A table-top robot has two drive wheels, each on a plastic gearbox. We need the piece that ties a gearbox to the deck below it and props up the deck above.

Datum: on the lower deck's top face, straight below the axle, in the plane of the gearbox's flat inner face.

- Axle 13 mm above the datum.
- Gearbox holes for M3: 5.4 mm ahead of the axle, 8.75 mm above and below it.
- Deck holes for M3: 6.5 mm inboard, 8 mm ahead of and behind the axle.
- Upper deck rests at 25 mm.
- At the gearbox's inner face, the motor's holder begins 12.6 mm ahead of the axle and sticks out inboard.
- Left and right drives are mirror images.
- Load when both drives share a push from above: 10.8 N up at the wheel, 25 mm outboard, and 10 N down from the upper deck. No lasting bend. With the push at one side, the wheel carries 18.9 N; that case may be left to a test.
- Indoor use, handled by pupils; 4,000 pieces a year.

An angle with one bend does both jobs: an upright against the gearbox and a foot on the deck. It is laser-cut from 1 mm DC01 steel, bent, tumbled and zinc plated.

The wheel's load acts 25.5 mm from the middle of the sheet, so it bends the upright with 275 N mm. At the lower holes 24 − 2 × 3.2 = 17.6 mm of width remains, which gives 94 MPa against a yield of at least 140 MPa. In 0.8 mm sheet it would be 147 MPa.

The width of 24 mm stays 0.6 mm clear of the motor's holder. Two pairs of gearbox holes, mirrored about the axle, let one shape serve both sides. These holes are drilled in a jig after bending, because the bend's scatter would otherwise shift the axle's height. The foot is 11.5 mm long, which leaves 5 mm beyond the middle of its bolts. The one-sided push gives 164 MPa, so it has to be tested.

The part in build123d (millimetres):

```python
"""Motor clamp. The gearbox lies against x = 0; the foot points to -x."""

from build123d import *

SIDES = (1, -1)  # the two signs of a mirrored pair
WHEEL_D = 70
AXLE_Z = WHEEL_D / 2
MODULE = 0.5
PINION_TEETH, GEAR_TEETH = 11, 32
CENTRES = MODULE * (PINION_TEETH + GEAR_TEETH) / 2
BOX_BOLT_PITCH = 17.5
BOX_BOLTS = [(CENTRES / 2, s * BOX_BOLT_PITCH / 2) for s in SIDES]
LOWER_TOP = 22
DECK_GAP = 25
M3_HOLE = 3.2
CLAMP_T, CLAMP_R, CLAMP_W, CLAMP_FOOT, CLAMP_CORNER, CLAMP_EYE_D = 1, 0.5, 24, 11.5, 1.5, 8
CLAMP_H = DECK_GAP  # the rear of the upper deck rests on the clamps
CLAMP_AXLE = AXLE_Z - LOWER_TOP
FOOT_HOLES = [(-6.5, s * 8) for s in SIDES]
CLAMP_HOLES = [(s * x, CLAMP_AXLE + y) for s in SIDES for x, y in BOX_BOLTS]  # two pairs, so that it fits either side

with BuildPart() as clamp:
    with BuildSketch(Plane.XZ) as angle:
        Polygon((0, 0), (0, CLAMP_H), (-CLAMP_T, CLAMP_H), (-CLAMP_T, CLAMP_T), (-CLAMP_FOOT, CLAMP_T), (-CLAMP_FOOT, 0), align=None)
        fillet(angle.vertices().sort_by_distance((-CLAMP_T, CLAMP_T, 0))[0], CLAMP_R)
        fillet(angle.vertices().sort_by_distance((0, 0, 0))[0], CLAMP_R + CLAMP_T)
    extrude(amount=CLAMP_W / 2, both=True)
    fillet(clamp.edges().filter_by(Axis.X).group_by(Axis.Z)[-1] + clamp.edges().filter_by(Axis.Z).group_by(Axis.X)[0], CLAMP_CORNER)
    with BuildSketch():
        with Locations(*FOOT_HOLES):
            Circle(M3_HOLE / 2)
    extrude(amount=CLAMP_T, mode=Mode.SUBTRACT)
    with BuildSketch(Plane.YZ):
        with Locations(*CLAMP_HOLES):
            Circle(M3_HOLE / 2)
        with Locations((0, CLAMP_AXLE)):
            Circle(CLAMP_EYE_D / 2)
    extrude(amount=-CLAMP_T, mode=Mode.SUBTRACT)

result = clamp.part
```
